- 4,000 a year are needed, for the driven wheels of an indoor robot.
- The shaft carries one wheel, overhung, and brings it the torque of a gearmotor: 1.1 N·m peak, 640 rpm.
- Positions run along the axle from the wheel's inner face; plus is outboard.
- Wheel hub: a socket 28 mm across and 6 mm deep in its inner face. Three M3 screws on a 20 mm circle come through from outside, and their tips reach +2.
- Bearings: two 6000 (10 mm bore) with a spacer between, from -9 to -31. Their housing begins at -6. A 10 mm shaft circlip follows at -31.
- Coupling: clamp hub with an 8 mm bore, 9.7 mm deep, its face at -33.5.
- Wheel load: 40 N at +11, three times that over bumps.

So that the wheel comes off without opening the bearings, the shaft ends in a flange that fits the hub's socket: 27.96 mm across, 5 mm thick, with three M3 threads right through. The socket centres the wheel and the screws only clamp.

Behind the flange a 13 mm neck runs to -9, where its shoulder bears on the first inner ring. The journal is ground to 10 mm k5 for a light press fit. A 9.6 mm groove takes the circlip, and the 8 mm tip, 9 mm long, goes into the coupling.

A 120 N bump acts 24 mm outside the first bearing's middle: 2.9 N·m, or 29 MPa in the 10 mm journal. Peak torque gives 11 MPa in the tip. C45 is ample for both and grinds well. All but the three threaded holes is round about one axis, so it is turned from bar, with a 1 mm radius where neck meets flange.

The model, in build123d:

```python
"""Wheel shaft."""

import math
from build123d import *

HUB_PCD = 20
HUB_SOCKET = 6
SLIP = 0.04
BEARING_BORE = 10
BEARING_W = 8
JOURNAL_D = 10.004  # k5
SPACER_L = 6
FLANGE_D, FLANGE_T, NECK_D, SHAFT_END = 28, 5, 13, -42.5
MOUNT_FACE = -6
BEARING_FRONT = MOUNT_FACE - 3
BEARING_BACK = BEARING_FRONT - 2 * BEARING_W - SPACER_L
WHEEL_GROOVE = (9.6, 1.1)
COUPLING_SHOULDER = -33.5
WHEEL_MOTOR = {"gear": 30, "length": 100, "pilot": 22, "screw": 3, "shaft": 8, "reach": 16}
WHEEL_TIP_D = WHEEL_MOTOR["shaft"] - 0.01  # h7, in the coupling's clamp


def polar(radius, degrees, about=(0, 0)):
    return (about[0] + radius * math.cos(math.radians(degrees)), about[1] + radius * math.sin(math.radians(degrees)))


def outline(corners):
    """A sketch through corners (u, v) or (u, v, radius)."""
    turning = sum(a[0] * b[1] - b[0] * a[1] for a, b in zip(corners, [*corners[1:], corners[0]]))
    with BuildSketch() as sketch:
        Polygon(*[c[:2] for c in corners][::1 if turning > 0 else -1], align=None)
        for u, v, radius in (c for c in corners if len(c) == 3):
            fillet(sketch.vertices().sort_by_distance((u, v, 0))[0], radius)
    return sketch.sketch


def turned(corners):
    """A solid of revolution about Z through corners (r, z) or (r, z, radius)."""
    with BuildPart() as solid:
        revolve(Plane.XZ * outline(corners), Axis.Z)
    return solid.part


HUB_SCREWS = [polar(HUB_PCD / 2, angle) for angle in (90, 210, 330)]

flange, journal, groove, land, tip = (FLANGE_D - SLIP) / 2, JOURNAL_D / 2, WHEEL_GROOVE[0] / 2, (BEARING_BORE - SLIP) / 2, WHEEL_TIP_D / 2
back, clip = HUB_SOCKET - FLANGE_T, BEARING_BACK - WHEEL_GROOVE[1]
with BuildPart() as shaft:
    add(turned([(0, HUB_SOCKET), (flange - 0.5, HUB_SOCKET), (flange, HUB_SOCKET - 0.5), (flange, back), (NECK_D / 2, back, 1), (NECK_D / 2, BEARING_FRONT),
                (journal, BEARING_FRONT), (journal, BEARING_BACK), (groove, BEARING_BACK), (groove, clip), (land, clip), (land, COUPLING_SHOULDER),
                (tip, COUPLING_SHOULDER), (tip, SHAFT_END + 0.5), (tip - 0.5, SHAFT_END), (0, SHAFT_END)]))
    with Locations(*[(x, y, HUB_SOCKET) for x, y in HUB_SCREWS]):
        Hole(1.5, FLANGE_T)

result = shaft.part
```
